A pool cleaner is lifted from the water by a loop handle behind its dome. The handle is made in two halves that meet in the middle plane; this is the left one. Measure x back from the dome's axis, y from the middle plane and z from the brim that the handle stands on.

- The dome's back lies at x = 53 at the brim and at 48 near the top.
- A screw comes up through the brim at x = 74, y = 12.5. Another comes down through a cover panel at x = 60, y = 10.5, z = 119.5, where the panel's 8.6 mm post stands on the handle. Both are 2.9 mm thread-forming screws.
- The other half has two 2.4 mm locating pins, at (113, 96) and (123, 35) in x and z.
- Four wet fingers need 75 x 30 mm under the grip.
- The lift is 97 N, half of it on this part.
- The handle turns with the dome, so keep within x = 170.
- Sun, and pool water down to 3 m; 30,000 a year.

A grip about 36 mm wide would sink and cool badly if it were solid. Split in the middle plane, each half becomes an open shell with a 2.5 mm wall that a two-part mould can form, but for the two screw holes. These run across the way the mould opens, so each needs a slide, one from below and one from above. The halves are then welded into a closed section, which is stiff for its weight.

This half is 18 mm deep and rounds off toward its flank, so the wet hand finds no edge. The loop reaches back to x = 156.

Inside stand posts for the two screws, and two tubes with 2.6 mm holes that take the other half's pins and line up the joint for welding. The two screws lie almost 120 mm apart in height, so together they resist the tilt of a hand pulling behind the dome. Their hold at full load is to be tested.

The open ends toward the dome lean by about 3 degrees, so that the mould can shut across them. The material is ASA, injection moulded, for the sun.

CAD program (CadQuery, mm):

```python
"""Left handle half. Here x points forward from the dome's axis, so the handle lies at negative x, and the brim is at z = 184."""

import math
import cadquery as cq

WALL = 2.5
SHUT_OFF = 3.2
BLEND = 1.2
GAP = 0.3  # between mouldings that don't seat on each other
FAR = 300  # beyond every face
PILOT_D = 2.35
BOSS_D = 6.4
JOINT_Z = 171
SHOULDER_Z = 184
TOWER = [(JOINT_Z, -54, 75.5, 43), (215, -52.3, 66.5, 41.7), (260, -50.3, 54, 39.2), (312, -47.8, 36, 35)]  # z, back x, nose x, flank y at x = 0
TOWER_TAPER, TOWER_BACK_R, TOWER_NOSE_R = 0.38, 30, 4
HANDLE_OUTSIDE = [(-38, 304), (-58, 305.3), (-78, 303.5), (-98, 298), (-118, 289.5), (-136, 278.5), (-149, 267), (-156, 254), (-154.5, 242),
                  (-145, 228), (-129, 212), (-110, 197), (-90, 182.5), (-66, 166), (-38, 148)]  # x, z
HANDLE_INSIDE = [(-38, 284), (-59, 286.5), (-75, 284.5), (-91, 279.5), (-108, 271), (-122, 262), (-130, 254.5), (-133, 248), (-132, 241.5),
                 (-126.5, 234), (-116, 225), (-102, 217), (-85, 213.5), (-65, 216.5), (-38, 228)]
HANDLE_LAYERS = [(0, 0, 0), (11, 0.3, 2), (15.8, 2, 42), (18, 6, 84)]  # y, drawn in by, slope of the skin
HANDLE_PEGS = [(-113, 280), (-123, 219)]
HANDLE_FOOT_SCREW, HANDLE_TOP_SCREW, HANDLE_SEAT_Z = (-74, 12.5), (-60, 10.5), 303.5


def tan(degrees):
    return math.tan(math.radians(degrees))


def polar(radius, degrees):
    return radius * math.cos(math.radians(degrees)), radius * math.sin(math.radians(degrees))


def spot(u, v, level, axis):
    """A point of a sketch that lies square to the axis: (x, z) for y, (x, y) for z."""
    return cq.Vector(*{"y": (u, level, v), "z": (u, v, level)}[axis])


def block(x0, x1, z0, z1, start, end, draft):
    """A rectangular block along y, with the given sides at start; it widens by the draft on the way to end."""
    spread = 2 * tan(draft) * (end - start)
    return (
        cq.Workplane("XZ", origin=((x0 + x1) / 2, end, (z0 + z1) / 2))
        .rect(x1 - x0 + spread, z1 - z0 + spread)
        .extrude(end - start, taper=draft)
    )


def peg(at, d, start, end, draft=0, axis="z"):
    """A round boss or hole, d across at start."""
    foot, way = spot(*at, start, axis), spot(0, 0, end - start, axis)
    length = abs(end - start)
    if draft:
        return cq.Solid.makeCone(d / 2, d / 2 - tan(draft) * length, length, foot, way)
    return cq.Solid.makeCylinder(d / 2, length, foot, way)


def pilot(at, mouth, end):
    """The hole for a thread-forming screw."""
    return peg(at, PILOT_D, mouth, end, 0.55)


def tower_plan(z, back, nose, flank, grow=0):
    """The tower's outline at the level z, moved outward by grow."""
    square = 90 - math.degrees(math.atan(TOWER_TAPER))  # the way the flank faces

    def bend(x, radius, start, end):
        y = flank - TOWER_TAPER * x - radius * math.hypot(1, TOWER_TAPER)
        arc = [polar(radius + grow, a) for a in (start, (start + end) / 2, end)]
        return [(x + u, y + v) for u, v in arc]

    n0, n1, n2 = bend(nose - TOWER_NOSE_R, TOWER_NOSE_R, 0, square)
    b0, b1, b2 = bend(back + TOWER_BACK_R, TOWER_BACK_R, square, 180)
    m0, m1, m2, c0, c1, c2 = [(x, -y) for x, y in (n0, n1, n2, b0, b1, b2)]
    return (
        cq.Workplane("XY", origin=(0, 0, z))
        .moveTo(*n0)
        .threePointArc(n1, n2)
        .lineTo(*b0)
        .threePointArc(b1, b2)
        .lineTo(*c2)
        .threePointArc(c1, c0)
        .lineTo(*m2)
        .threePointArc(m1, m0)
        .close()
        .val()
    )


def handle_form(depth=0):
    """The half of the handle on the side of +y; its hollow reaches past the split."""
    def rail(points, inset):
        points = [cq.Vector(x, z) for x, z in points]
        ways = [(points[min(k + 1, len(points) - 1)] - points[max(k - 1, 0)]).normalized() for k in range(len(points))]
        run = [sum((b - a).Length for a, b in zip(points[:k], points[1:])) for k in range(len(points))]
        return [p + cq.Vector(-way.y, way.x) * inset for p, way in zip(points, ways)], run

    def layer(y, inset, slope):
        across, down = polar(depth, slope)
        y = y - down if y else -depth / 5
        outer, outer_run = rail(HANDLE_OUTSIDE, inset + across)
        inner, inner_run = rail(HANDLE_INSIDE[::-1], inset + across)
        return (
            cq.Workplane("XZ", origin=(0, y, 0))
            .spline(outer, parameters=outer_run)
            .lineTo(inner[0].x, inner[0].y)
            .spline(inner, parameters=inner_run)
            .close()
            .val()
        )

    layers = [layer(*row) for row in HANDLE_LAYERS]
    return cq.Workplane(obj=cq.Solid.makeLoft(layers[:2], True)).union(cq.Solid.makeLoft(layers[1:]))


def beside_dome():
    """The dome with the gap that the handle leaves it, turned about the handle's flank so that the mould can shut across its open ends."""
    tower = cq.Solid.makeLoft([tower_plan(*row, grow=GAP - 0.1) for row in TOWER])
    shoulder = cq.Workplane("XY", origin=(0, 0, SHOULDER_Z)).rect(2 * FAR, 2 * FAR).extrude(-0.5)
    root = cq.selectors.BoxSelector((-FAR / 2, -FAR / 2, SHOULDER_Z - 0.1), (FAR / 2, FAR / 2, SHOULDER_Z + 0.1))
    dome = cq.Workplane(obj=tower).union(shoulder).edges(root).fillet(BLEND)

    # only the blended foot stays of the shoulder
    around = dome.faces("+Z").faces("<Z").val()
    dome = dome.cut(cq.Solid.extrudeLinear(around, cq.Vector(0, 0, -0.5)))

    x, y = TOWER[2][1], HANDLE_LAYERS[-1][0]
    return dome.rotate((x, y, 0), (x, y, 1), -SHUT_OFF)


def handle_holes():
    return [pilot(HANDLE_FOOT_SCREW, SHOULDER_Z - 1, SHOULDER_Z + 8), pilot(HANDLE_TOP_SCREW, HANDLE_SEAT_Z, HANDLE_SEAT_Z - 8.7),
            peg(HANDLE_TOP_SCREW, BOSS_D + 2.8, HANDLE_SEAT_Z, HANDLE_SEAT_Z + 4)]


def handle_half():
    (foot_x, foot_y), (top_x, top_y) = HANDLE_FOOT_SCREW, HANDLE_TOP_SCREW
    fittings = (
        block(foot_x - 2.6, foot_x + 2.6, SHOULDER_Z - 2, SHOULDER_Z + 9.5, foot_y - 2.8, 25, 0.6)
        .union(block(top_x - 2.6, top_x + 2.6, HANDLE_SEAT_Z - 10, 312, top_y - 2.8, 25, 0.6))
        .union(block(top_x - 6, top_x + 6, HANDLE_SEAT_Z - 2, 312, 4, 25, 0.6))
    )
    for p in HANDLE_PEGS:
        fittings = fittings.union(peg(p, 5, 0, 25, -0.6, axis="y"))

    room = cq.Workplane("XY", origin=(-FAR, 0, SHOULDER_Z)).box(FAR - 40, 25, 330 - SHOULDER_Z, centered=False)
    half = (
        handle_form()
        .cut(handle_form(WALL).cut(fittings))
        .intersect(room)
        .cut(beside_dome())
    )
    for hole in [*handle_holes(), *(peg(p, 2.6, -1, 14, 0.5, axis="y") for p in HANDLE_PEGS)]:
        half = half.cut(hole)
    return half


result = handle_half()
```
